- Does two jobs at the rear of a servo motor's winding: insulates the end turns, and carries a ring-shaped circuit board.
- Measured from the stack's rear face, on which it stands: end turns reach 9 mm, 44 mm outside and 30 mm inside; the next housing begins at 16 mm.
- The housing's bore is 47.9 mm.
- The board is 44.4 mm outside, 29 mm inside and 1.6 mm thick, with solder joints on its underside.
- Eight sleeved 1 mm wires rise to it on a 33.6 mm circle, at 41, 59, 81, 99, 117, 180, 194 and 329°.
- The 28.8 mm stator bore stays open; a mandrel fills it while resin is poured.
- 1.8 kV test, about 100 °C at the housing; 400 a year.

The board's joints must not touch the winding, so a floor separates them. It is 1 mm thick over the end turns and has eight 1.5 mm holes where the wires come up.

Above it a ledge holds the board 2 mm clear of the floor, as room for the joints. The ledge is 0.8 mm wide under the board's edge, and a 44.7 mm recess, 1.6 mm deep, centres the board flush with the rim. The whole cup is 13.6 mm long and ends 2.4 mm before the next housing.

At 47.6 mm outside it slides into the housing and leaves 1.7 mm of wall round the end turns. The 28.8 mm opening matches the stator for the resin mandrel.

I bore it from phenolic laminate tube, part it off and turn it round for the board's seat. The winding's hot spot must be checked against the laminate's limit.

The part in FreeCAD (millimetres):

```python
"""Board cup. Solid insulation between the rear end turns and both the housing and the board's solder joints."""

import math
import FreeCAD as App
import Part
from FreeCAD import Vector

STATOR_D = 48
STATOR_BORE = 28.8
END_TURNS = 9
END_TURNS_D = 44
CUP_FLOOR, CUP_PLAY, BOARD_LIFT = 1, 0.2, 2  # floor over the end turns, play round them on the diameter, and the board's lift clear of the floor
WINDING_BOARD, PAD_CIRCLE = (44.4, 29, 1.6), 33.6
START_ANGLES, STAR_ANGLES, THERMISTOR_ANGLES = (329, 419, 401), (81, 99, 117), (180, 194)  # where the winding's wires come up to the board


def on_circle(d, angles):
    return [(d / 2 * math.cos(math.radians(a)), d / 2 * math.sin(math.radians(a))) for a in angles]


WIRE_PADS = on_circle(PAD_CIRCLE, START_ANGLES + STAR_ANGLES + THERMISTOR_ANGLES)
WIRE_HOLES = [Part.makeCylinder(1.5 / 2, CUP_FLOOR, Vector(x, y, END_TURNS)) for x, y in WIRE_PADS]


def turned(corners):
    """Revolves corners (diameter, z) about Z."""
    points = [Vector(d / 2, 0, z) for d, z in corners]
    profile = Part.Face(Part.makePolygon(points + points[:1]))
    return profile.revolve(Vector(0, 0, 0), Vector(0, 0, 1), 360)


CUP_L = END_TURNS + CUP_FLOOR
CUP_ROOM = [(END_TURNS_D + CUP_PLAY, 0), (END_TURNS_D + CUP_PLAY, END_TURNS), (STATOR_BORE, END_TURNS), (STATOR_BORE, CUP_L)]
BOARD_CUP_D = STATOR_D - 0.4
BOARD_CUP_L = CUP_L + BOARD_LIFT + WINDING_BOARD[2]
BOARD_SEAT = [(WINDING_BOARD[0] - 1.6, CUP_L), (WINDING_BOARD[0] - 1.6, CUP_L + BOARD_LIFT), (WINDING_BOARD[0] + 0.3, CUP_L + BOARD_LIFT), (WINDING_BOARD[0] + 0.3, BOARD_CUP_L)]

cup = turned([*CUP_ROOM, *BOARD_SEAT, (BOARD_CUP_D, BOARD_CUP_L), (BOARD_CUP_D, 0)])
cup = cup.cut(WIRE_HOLES)

result = cup
Part.show(result)
```
